We need the vessel of a snap-lid sample tube, 50 million a year. Heights are from the tip, on the axis.

It hangs in an 11.0 mm hole with its edge at 38; an 18 degree conical well carries the last 18 mm. Neighbours stand 13.5 mm apart. The lid lands at 39.2. Its plug ends at 35.2, with a 9.08 mm bead at 35.7, its back 40 degrees off axis. The lid's catch is 2.5 mm wide; its tip is at 38.4, 6.95 mm out, and its top rises inward at 15 degrees. Opposite, two hinge straps, 1.8 x 0.35 mm and 2 mm apart, arrive 8.5 mm out at 38.0.

It holds 1.5 mL below the plug, visibly, with marks each 0.5 mL. DNA mustn't cling. Expect 1.5 bar at 95 °C, 121 °C when open, and 30,000 x g at 45 degrees with 1.2 g/mL liquid.

The straps must run unbroken into the vessel, so I mould it in one shot with the lid, in a low-binding grade of clarified polypropylene, which folds, shows the liquid, stands 121 °C and keeps DNA from clinging.

Spinning is worst at the barrel's foot. 16 mm of liquid gives 4.0 MPa there, and a 0.96 mm wall carries it at 4.0 x 4.32/0.96, or 18 MPa, against a yield near 30. Eight low blocks centre the 10.7 mm barrel at 10.8 mm.

The bore is 8.94 mm at the bead, which squeezes it by 0.14 mm. Over the bead sits a 0.09 mm ring, its underside at the same 40 degrees. A 4 degree ramp above eases the bead in, and the core strips out by stretching the bore 2%.

The 13 mm flange clears its neighbours by 0.5 mm, as long as nose and straps point across the row; pointing along it, they would overlap the next tube's. Its nose reaches 7.2 mm out, giving the catch 0.25 mm of ledge, undercut to match, with a bevel above to push the catch aside.

CAD program (FreeCAD, mm):

```python
"""Tube."""

import FreeCAD as App
import Part
from FreeCAD import Vector
from math import asin, cos, degrees, radians, sin, tan

DRAFT, SHUT_DRAFT = 1, 3  # on plain walls, and where steel shuts on steel
PARTING = 0.35  # the tool parts at the straps' roots, so far under the rim and above the lid's underside
RIM_Z = 39.2
FLANGE_D, FLANGE_T = 13, 1.2  # rim that hangs on the hole's edge
COLLAR_D = 10.8  # over the collar blocks, for an 11.0 rotor hole
BLOCKS, BLOCK_H, BLOCK_ARC = 8, 1.2, 22.5
CONE_Z = 18.6
OUTSIDE = (10.7, 0.2, 9)  # diameter at the rim, draft and cone angle; the polished barrel stays close to the rotor's hole
INSIDE = (9, 0.5, 8.5)  # the wall is thickest at the barrel's foot, where spinning strains it most
FLOOR = 1
LEAD_DEPTH, LEAD_ANGLE = 1.1, 28  # lead-in at the mouth
RIDGE, RIDGE_LAND, RIDGE_FOOT = 0.09, 0.1, 3.55  # ring in the bore: height, crest, and depth of its foot
SEAT_ANGLE = 40  # underside of that ring and back of the bead, which bear on each other
MARKS = [(18.3, 52), (26.5, 124), (34.3, 52)]  # height and arc of the bars for 0.5, 1.0 and 1.5 mL
MARK_H, MARK_RISE = 0.8, 0.05
PATCH_Z, PATCH_H, PATCH_ARC, PATCH_RISE = 23.5, 8, 90, 0.03
CATCH_X, CATCH_CORNER = 7.2, 1  # end of the flange's nose, and its corner radius
CATCH_T, CATCH_W, CATCH_RELIEF = 0.75, 3.2, 0.5  # ledge that the hook grips
RAMP_L, RAMP_H = 0.45, 0.55  # bevel on the nose, which bends the hook aside
INNER_R = 0.25  # roots and inside corners
NOSE_X, NOSE_R, LUG_W = 6, 4, 6
BEAD_PRESS = 0.14  # tight in the bore, on the diameter
HOOK_UNDERCUT = 15  # barb and ledge slope so that a lifting lid draws the hook in; bending the tab up frees it
HINGE_W, STRAP_W, STRAP_T = 5.6, 1.8, 0.35
LOOP_X, LOOP_D = -7.7, 3.2
FOLD_ANGLE = 55  # guided by its plug, the lid turns about a place so far down the loop
ROOT_X = -FLANGE_D / 2
EYE_R = LOOP_D / 2 - STRAP_T

Y, Z = Vector(0, 1, 0), Vector(0, 0, 1)


def slope(angle):
    return tan(radians(angle))


def radius(face, z):
    """Radius of the outside or the inside of barrel and cone at height z."""
    d, draft, cone = face
    return d / 2 - (RIM_Z - max(z, CONE_Z)) * slope(draft) - max(CONE_Z - z, 0) * slope(cone)


SEAT_R = radius(INSIDE, RIM_Z - RIDGE_FOOT)
BEAD_R = SEAT_R + BEAD_PRESS / 2


def arc_points(centre, r, start, end, up=Z):
    """Start, middle and end of an arc in the plane of X and up."""
    angles = [radians(a) for a in (start, (start + end) / 2, end)]
    return [centre + Vector(r * cos(a), 0, 0) + up * (r * sin(a)) for a in angles]


def outline(*parts):
    """A closed wire through corners (one point) and arcs (three points), with straight lines between them."""
    edges = []
    for part, following in zip(parts, parts[1:] + parts[:1]):
        if len(part) == 3:
            edges.append(Part.Arc(*part).toShape())
        if part[-1].distanceToPoint(following[0]) > 1e-6:
            edges.append(Part.LineSegment(part[-1], following[0]).toShape())
    return Part.Wire(edges)


def vessel(face, floor, mouth):
    """Barrel, cone and round tip as one solid; the mouth gives radius and height of the points up to the rim."""
    cone = face[-1]
    tip_r = radius(face, floor) / slope(45 - cone / 2)
    tip = arc_points(Vector(0, 0, floor + tip_r), tip_r, -90, -cone)
    wall = [(radius(face, CONE_Z), CONE_Z), *mouth, (0, RIM_Z)]
    profile = outline(tip, *[[Vector(r, 0, z)] for r, z in wall])
    return Part.Face(profile).revolve(Vector(), Z, 360)


def pad(low, height, rise, arc, angle):
    """A low pad on the wall, centred at an angle from +X; its edges slope so that it strips from the cavity."""
    high = low + height
    low_r, high_r = radius(OUTSIDE, low), radius(OUTSIDE, high)
    points = [(low_r - rise, low - rise), (low_r + rise, low + rise), (high_r + rise, high - rise), (high_r - rise, high + rise)]
    profile = outline(*[[Vector(r, 0, z)] for r, z in points])
    return Part.Face(profile).revolve(Vector(), Z, arc).rotated(Vector(), Z, angle - arc / 2)


def flange_outline(z):
    """Outline of the flange at height z, with draft from its parting."""
    inset = abs(z - RIM_Z + PARTING) * slope(DRAFT)
    rim_r, root_r = FLANGE_D / 2, 2 * INNER_R
    taper = asin((rim_r - NOSE_R) / NOSE_X)
    corner_x = CATCH_X - CATCH_CORNER
    corner_y = (rim_r - CATCH_CORNER - corner_x * sin(taper)) / cos(taper)
    root_y = LUG_W / 2 + root_r
    root_angle = asin(root_y / (rim_r + root_r))
    root_x = -(rim_r + root_r) * cos(root_angle)
    half = [
        arc_points(Vector(corner_x, corner_y, z), CATCH_CORNER - inset, 0, 90 - degrees(taper), Y),
        arc_points(Vector(0, 0, z), rim_r - inset, 90 - degrees(taper), 180 - degrees(root_angle), Y),
        arc_points(Vector(root_x, root_y, z), root_r + inset, -degrees(root_angle), -90, Y),
        [Vector(ROOT_X + inset, LUG_W / 2 - inset, z)],
    ]
    other_half = [[Vector(p.x, -p.y, p.z) for p in reversed(part)] for part in reversed(half)]
    return outline(*half, *other_half)


def straps():
    """Both hinge straps, folded; their ends, which don't bend, flare into the flange."""
    loop = Vector(LOOP_X, 0, RIM_Z)
    run, rise = ROOT_X - LOOP_X, LOOP_D / 2 - FLANGE_T
    flare_r = (run**2 + rise**2) / (2 * rise)
    profile = outline(
        arc_points(loop, EYE_R, -degrees(asin(PARTING / EYE_R)), FOLD_ANGLE - 180),
        arc_points(loop, LOOP_D / 2, FOLD_ANGLE - 180, -90),
        arc_points(loop + Vector(0, 0, flare_r - LOOP_D / 2), flare_r, -90, degrees(asin(run / flare_r)) - 90),
        [Vector(ROOT_X + STRAP_T, 0, RIM_Z - FLANGE_T)],
        [Vector(ROOT_X + STRAP_T, 0, RIM_Z - PARTING)],
    )
    strap = Part.Face(profile).extrude(Vector(0, STRAP_W, 0))
    return [strap.translated(Vector(0, y, 0)) for y in (-HINGE_W / 2, HINGE_W / 2 - STRAP_W)]


def nose_cut(z, points, width):
    """A prism across the end of the nose, from its profile in X and Z."""
    profile = outline(*[[Vector(CATCH_X + x, -width / 2, z + h)] for x, h in points])
    return Part.Face(profile).extrude(Vector(0, width, 0))


# Flange with a nose for the hook and a lug for the straps
flange = Part.makeLoft([flange_outline(z) for z in (RIM_Z - FLANGE_T, RIM_Z - PARTING, RIM_Z)], True, True)
tube = vessel(OUTSIDE, 0, [(radius(OUTSIDE, RIM_Z), RIM_Z)])
tube = tube.multiFuse([flange, *straps()]).removeSplitter()

# Ledge for the hook, with a ramp above it
ramp = nose_cut(RIM_Z, [(-RAMP_L, 0), (0, -RAMP_H), (RAMP_L, -RAMP_H), (2 * RAMP_L, 0)], 2 * FLANGE_D)
ledge = nose_cut(
    RIM_Z - CATCH_T,
    [(0, 0), (-CATCH_RELIEF, CATCH_RELIEF * slope(HOOK_UNDERCUT)), (-CATCH_RELIEF - FLANGE_T * slope(SHUT_DRAFT), -FLANGE_T), (0, -FLANGE_T)],
    CATCH_W,
)
tube = tube.cut(ramp).cut(ledge)

# Collar blocks, graduation bars and writing field
block_rise = COLLAR_D / 2 - radius(OUTSIDE, RIM_Z - FLANGE_T)
pads = [
    pad(RIM_Z - FLANGE_T - BLOCK_H, BLOCK_H + FLANGE_T / 2, block_rise, BLOCK_ARC, (i + 0.5) * 360 / BLOCKS)
    for i in range(BLOCKS)
]
pads += [pad(z - MARK_H / 2, MARK_H, MARK_RISE, arc, -90) for z, arc in MARKS]
pads.append(pad(PATCH_Z, PATCH_H, PATCH_RISE, PATCH_ARC, 90))
tube = tube.multiFuse(pads).removeSplitter()

# Bore; above its seat, a lead-in and a long ramp to the retaining ring
crest = RIM_Z + RIDGE / slope(SEAT_ANGLE) - RIDGE_FOOT
bore = vessel(INSIDE, FLOOR, [
    (SEAT_R, RIM_Z - RIDGE_FOOT),
    (SEAT_R - RIDGE, crest),
    (SEAT_R - RIDGE, crest + RIDGE_LAND),
    (BEAD_R, RIM_Z - LEAD_DEPTH),
    (BEAD_R + LEAD_DEPTH * slope(LEAD_ANGLE), RIM_Z),
])

result = tube.cut(bore).removeSplitter()
Part.show(result)
```
